- Upper half of a sealed float on a pool cleaner. The lift of the float steers the cleaner on walls.
- Datum: the seam plane and the float's axis.
- Lower half: polypropylene, 53 mm outside at the seam, 1.8 mm wall. A round tongue stands 1.8 mm above the seam, 50.9 mm across at its tip and 51.8 at its root. The root is meant to melt in joining.
- This half must add at least 0.5 N of net lift in water.
- It must stay watertight for years; a leak ends its use.
- Load: 15 N sideways when the cleaner bumps into something.
- Sun and chlorinated water.
- Made 50,000 times a year.

A float that must never leak wants one clean joint and no fittings. The lower half is polypropylene with a meltable tongue, so this half is polypropylene too, for an ultrasonic shear weld. It must be a UV-stabilised grade: plain polypropylene turns brittle in the sun, and a crack is a leak.

The shape is half an ellipsoid, 53 mm across and 50 high, with nothing to catch but a 1.5 mm ledge at the rim. The ellipsoid displaces 2/3 × π × 26.5² × 50 = 73.5 cm³ and the ledge 0.8 cm³, together 0.73 N. The shell weighs about 11 g, which leaves 0.6 N.

The wall is 1.8 mm, like its neighbour's. Inside the rim a recess, 51.3 mm across and 1.9 mm deep, takes the tongue. The tip enters freely and centres the two halves. The root is about 0.3 mm too large all round, and that is what melts. Outside, the rim is thickened by 1.5 mm at the seam, to back up the weld and to seat the welding horn.

Polypropylene damps the vibration, so the horn should press within about 6 mm of the joint. The crown is 50 mm away, and a rim thickened by only 0.5 mm, with a sloping shoulder, would offer the horn just 0.4 mm. So the rim has a flat ledge all round, 56 mm across and 3 mm above the seam, which gives a ring-shaped horn about 1.5 mm to press on.

It is moulded as a dome on a core and parts at the seam.

The part in build123d (millimetres):

```python
"""Float top."""

from build123d import *

float_d, float_l, float_wall = 53, 100, 1.8
tongue_h = 1.8
ledge_d, ledge_h = 56, 3  # the welding horn presses here, close to the joint


def outline(points, plane=Plane.XY):
    """A closed figure through points (x, y) or (x, y, corner radius)."""
    area = sum(a[0] * b[1] - b[0] * a[1] for a, b in zip(points, [*points[1:], points[0]]))
    with BuildSketch(plane) as figure:
        Polygon([p[:2] for p in points][::1 if area > 0 else -1], align=None)
        for x, y, r in (p for p in points if len(p) > 2):
            fillet(figure.vertices().sort_by_distance((x, y, 0))[0], r)
    return figure.sketch


def section(points):
    """Half the section (radius, z) of a round piece."""
    return outline(points, Plane.XZ)


def egg(inset, way):
    """A quarter ellipse: the section of half the float, from its seam up (1) or down (-1)."""
    with BuildSketch(Plane.XZ) as figure:
        Ellipse(float_d / 2 - inset, float_l / 2 - inset)
        Rectangle(float_d, float_l, align=(Align.MIN, Align.MIN if way > 0 else Align.MAX), mode=Mode.INTERSECT)
    return figure.sketch


r = float_d / 2
with BuildPart() as p:
    revolve(egg(0, 1), Axis.Z)
    revolve(section([(0, 0), (ledge_d / 2, 0), (ledge_d / 2 - 0.05, ledge_h), (0, ledge_h)]), Axis.Z)
    revolve(egg(float_wall, 1), Axis.Z, mode=Mode.SUBTRACT)
    revolve(section([(0, 0), (r - float_wall / 2 + 0.05, 0), (r - float_wall / 2 - 0.05, tongue_h + 0.1), (0, tongue_h + 0.1)]), Axis.Z, mode=Mode.SUBTRACT)

result = p.part
```
